- Job: hold a 3 kg tool plate on a floor grinder's disc, so that it can be changed by hand. The plate drops over this part, which is then turned 60 degrees to trap it. Other features drive the plate.
- It turns on an 18 mm round stem, in a 4.2 mm gap between the disc's nose and a 46 mm cap.
- From the stem's axis: a fixed 5 mm stop pin at 16.5 mm radius and, directly opposite, a sprung 6.5 mm ball that presses with 24 to 31 N. Both must stay under the cap.
- The plate's opening will be cut to this part's outline, which must stay inside a 120 mm circle.
- Load: the plate's weight with shocks of 3 g, about 90 N.
- Wet concrete slurry; worked with gloves.
- 1,200 a year.

A flat part does the whole job, so I cut it by laser from 4 mm S235, which leaves 0.2 mm of play in the gap if the sheet is true to size. Hot-rolled sheet may be over 0.2 mm too thick, and the lock would then jam, so the sheet is measured before cutting and used only up to 4.1 mm. With 0.01 mm of zinc on each face, that leaves at least 0.08 mm. Tumbling takes off the sharp edges for the hand, and zinc keeps rust off it in damp air. Wet concrete slurry, at a pH of 12 to 13, eats into zinc, so the lock is rinsed after work.

Three wings end in straight edges 53 mm from the axis. They are spaced at 120 degrees, so a 60-degree turn puts each one midway between the openings it came through. Each wing carries 30 N about 30 mm beyond the cap. On a root 22 mm wide that is 900 / 59 = 15 MPa.

A 5.4 mm arc slot runs over the stop pin and ends the turn both ways. Two 5 mm holes, 60 degrees apart, catch the ball. Leaving one takes about 0.5 to 0.6 N m, or some 10 N at a wing's tip: easy by hand, yet felt as a click. Slot and holes reach 19.2 mm from the axis at most and stay under the cap.

The part in build123d (millimetres):

```python
"""Centre lock. A tool plate goes over the wings and on to the three screw heads, which drive it; the lock is turned over it by hand, up to a stop, and a ball clicks in at each end."""

import math
from build123d import *

def polar(r, angle, centre=(0, 0)):
    return (centre[0] + r * math.cos(math.radians(angle)), centre[1] + r * math.sin(math.radians(angle)))


LOCK_T = 4
LOCK_REACH = 53
LOCK_HUB = 56
LOCK_WING = (22, 44)
LOCK_SWING = 60
LOCK_CIRCLE = 33
LOCK_STOP_D = 5
DETENT_SEAT = 5
CAP_SHOULDER = 18


def rounded(points):
    """A face through corners (x, y) or (x, y, radius)."""
    ends = []
    for a, b, c in zip(points[-1:] + points, points, points[1:] + points[:1]):
        at, r = Vector(b[:2]), b[2] if len(b) > 2 else 0
        back, on = (Vector(a[:2]) - at).normalized(), (Vector(c[:2]) - at).normalized()
        half = math.acos(back.dot(on)) / 2
        ends.append((at + back * r / math.tan(half), at + (back + on).normalized() * r * (1 / math.sin(half) - 1), at + on * r / math.tan(half)) if r else (at,))
    edges = []
    for here, following in zip(ends, ends[1:] + ends[:1]):
        edges += [Edge.make_three_point_arc(*here)] if len(here) > 1 else []
        edges.append(Edge.make_line(here[-1], following[0]))
    face = Face(Wire(edges))
    return face if face.normal_at().Z > 0 else -face


def arc_slot(centre, r, start, end, width):
    """A slot along an arc, with round ends."""
    a, b, w = polar(r, start, centre), polar(r, end, centre), width / 2
    arcs = [[polar(r + w, f, centre) for f in (start, (start + end) / 2, end)], [polar(w, end + f, b) for f in (0, 90, 180)],
            [polar(r - w, f, centre) for f in (end, (start + end) / 2, start)], [polar(w, start + f, a) for f in (180, 270, 360)]]
    return Face(Wire([Edge.make_three_point_arc(*arc) for arc in arcs]))


def round_cuts(at, d):
    with Locations(*at):
        Circle(d / 2, mode=Mode.SUBTRACT)


root, tip = (w / 2 for w in LOCK_WING)
with BuildPart() as lock:
    with BuildSketch():
        Circle(LOCK_HUB / 2)
        with PolarLocations(0, 3):
            add(rounded([(22, -root), (LOCK_REACH, -tip - 1, 2), (LOCK_REACH, tip + 1, 2), (22, root)]))
        round_cuts([(0, 0)], CAP_SHOULDER + 0.3)
        round_cuts([polar(LOCK_CIRCLE / 2, 180 - a) for a in (0, LOCK_SWING)], DETENT_SEAT)
        add(arc_slot((0, 0), LOCK_CIRCLE / 2, -LOCK_SWING, 0, LOCK_STOP_D + 0.4), mode=Mode.SUBTRACT)
    extrude(amount=LOCK_T)

result = lock.part
```
